- Two of these hold the skins of a survey aircraft's tailplane in shape, 88 mm either side of its middle. x is measured forward from the elevator hinge.
- The section is symmetric, 28 mm thick outside at x 121, and tapers by 1.9° a side toward the hinge; ahead of x 121 it curves to a nose at x 219. The skins are 0.8 mm thick and bonded on.
- A carbon tube of 16 mm diameter runs across at x 141, in mid-height.
- A nose strip fills the section ahead of x 208. The rear spar's front face is at x 16.
- Full elevator at 30 m/s puts about 0.33 kPa on the tailplane, or some 16 N on each rib.
- Every gram here needs balancing in the nose.
- 80 a year.

At 16 N the rib's real work is to hold a shape and give the skins something to bond to. Laser-cut birch plywood does that straight from the drawing. Its 4 mm edge is wide enough for a glue line and stands up by itself during assembly.

The outline is the skins' inside less 0.15 mm for glue. The rib stops just short of the nose strip in front and the rear spar behind, so it meets both squarely and spaces them about 192 mm apart.

The hole for the carbon tube is 16.2 mm, a close sliding fit with room for adhesive. The tube then carries the bending across the tail, and the rib only passes load into it. A 90 × 10 mm slot along the middle, where bending stress is lowest, takes out about 2 g.

CAD program (build123d, mm):

```python
"""Tail rib."""

import math
from build123d import *

BOND = 0.15  # glue line
SEAM = BOND / 2
PLY = 4
SPAN = 3000
BREAK_CHORD = 415
TIP_CHORD = 280
BREAK_Y = 358
PANEL = SPAN / 2 - BREAK_Y
SKIN = 1.0
FOIL = {1: [(0, 0), (0.008, 0.0155), (0.025, 0.033), (0.06, 0.056), (0.12, 0.078), (0.2, 0.095), (0.3, 0.104), (0.4, 0.104), (0.5, 0.098), (0.6, 0.0855), (0.7, 0.066)],
        -1: [(0, 0), (0.008, 0.0145), (0.025, 0.024), (0.06, 0.031), (0.12, 0.0345), (0.2, 0.0336)]}
NOSE_STRIP_DEPTH = 11
TAIL_LE, TAIL_TE, TAIL_NOSE = -1172, -1460, 98
TAIL_SKIN = 0.8
TAIL_SPAR_X = -1250
TAIL_SPAR_D = 16
NOSE_SHAPE = [(0, 0), (0.02, 0.24), (0.07, 0.44), (0.17, 0.64), (0.35, 0.85), (0.6, 0.98), (0.8, 1.02), (1, 1)]
FLANK = 1.9  # slope of the flat sides of tailplane and fins
FLAP_R = 10
LIP, REAR_SPAR_AT = 6, 12  # where the skins end and the rear spar begins, ahead of the hinge
X = Vector(1, 0, 0)
CUT = Mode.SUBTRACT


def cos(a):
    return math.cos(math.radians(a))


def tan(a):
    return math.tan(math.radians(a))


def window(x0, x1, y0, y1, r=0, mode=CUT):
    """A rectangle between limits, as a feature of the open sketch."""
    with Locations(((x0 + x1) / 2, (y0 + y1) / 2)):
        if r:
            RectangleRounded(abs(x1 - x0), abs(y1 - y0), r, mode=mode)
        else:
            Rectangle(abs(x1 - x0), abs(y1 - y0), mode=mode)


def holes(points, d):
    with Locations(*points):
        Circle(d / 2, mode=CUT)


def lines(*points):
    return [Edge.make_line(a, b) for a, b in zip(points, points[1:])]


def contour(points, slope, aft, grow, side):
    """One side of an aerofoil: a curved nose through points, then a flat that falls by slope to x = aft; grown by grow."""
    points = [Vector(p) for p in points]
    length = points[0].X - points[-1].X
    steps = [math.sqrt((points[0].X - p.X) / length) for p in points]
    rise = (points[1].Y - points[0].Y) / steps[1]
    ways = [Vector(-0.05 * rise, rise), Vector(-2 * length, -2 * length * slope)]
    base = Edge.make_spline(points, ways, parameters=steps, scale=False)
    run = [base.tangent_at(p) for p in points]
    moved = [points[0] + X * grow, *(p + Vector(t.Y, -t.X) * grow for p, t in zip(points[1:], run[1:]))]
    ways[0] *= (moved[1].Y - moved[0].Y) / steps[1] / rise
    moved.append(Vector(aft, moved[-1].Y - (moved[-1].X - aft) * slope))
    moved, ways = ([Vector(p.X, side * p.Y) for p in row] for row in (moved, ways))
    return [Edge.make_spline(moved[:-1], ways, parameters=steps, scale=False), *lines(*moved[-2:])], moved[0], moved[-1]


def foil_slope(side):
    u, v = FOIL[side][-1]
    return v / (1 - u)


def tail_contour(side, grow, past=0.0):
    """grow is measured from the outside of the skin; x is from the elevator hinge."""
    le = TAIL_LE - ELEVATOR_X
    half = FLAP_R / cos(FLANK) + (le - TAIL_NOSE) * tan(FLANK) - SEAM
    return contour([(le - u * TAIL_NOSE, SEAM + v * half) for u, v in NOSE_SHAPE], tan(FLANK), LIP - past, grow, side)


def closed(one, other):
    """The wire round two contours."""
    return Wire([*one[0], *lines(one[2], other[2]), *other[0], *lines(other[1], one[1])])


def tail_section(grow, past=0.0):
    return closed(tail_contour(1, grow, past), tail_contour(-1, grow, past))


SWEEP = math.degrees(math.atan(0.7 * (BREAK_CHORD - TIP_CHORD) / PANEL))
UPPER, LOWER = (math.degrees(math.atan(foil_slope(side) / cos(SWEEP))) for side in (1, -1))
HINGE_AHEAD = ((FLAP_R - SKIN) * (1 / cos(UPPER) + 1 / cos(LOWER)) - 2 * SEAM) / (tan(UPPER) + tan(LOWER))
HINGE_UP = (FLAP_R - SKIN) / cos(LOWER) - SEAM - HINGE_AHEAD * tan(LOWER)
FLAP_CHORD = math.hypot(HINGE_AHEAD, HINGE_UP)
ELEVATOR_X = TAIL_TE + round(FLAP_CHORD)
TAIL_SPAR_AT = TAIL_SPAR_X - ELEVATOR_X
TAIL_STRIP_X = TAIL_LE - ELEVATOR_X - NOSE_STRIP_DEPTH

with BuildPart() as part:
    with BuildSketch():
        add(Face(tail_section(-TAIL_SKIN - BOND, LIP - REAR_SPAR_AT - PLY - BOND)))
        window(TAIL_STRIP_X - BOND, TAIL_STRIP_X + 20, -20, 20)
        holes([(TAIL_SPAR_AT, 0)], TAIL_SPAR_D + 0.2)
        window(30, 120, -5, 5, 4.5)
    extrude(amount=PLY)

result = part.part
```
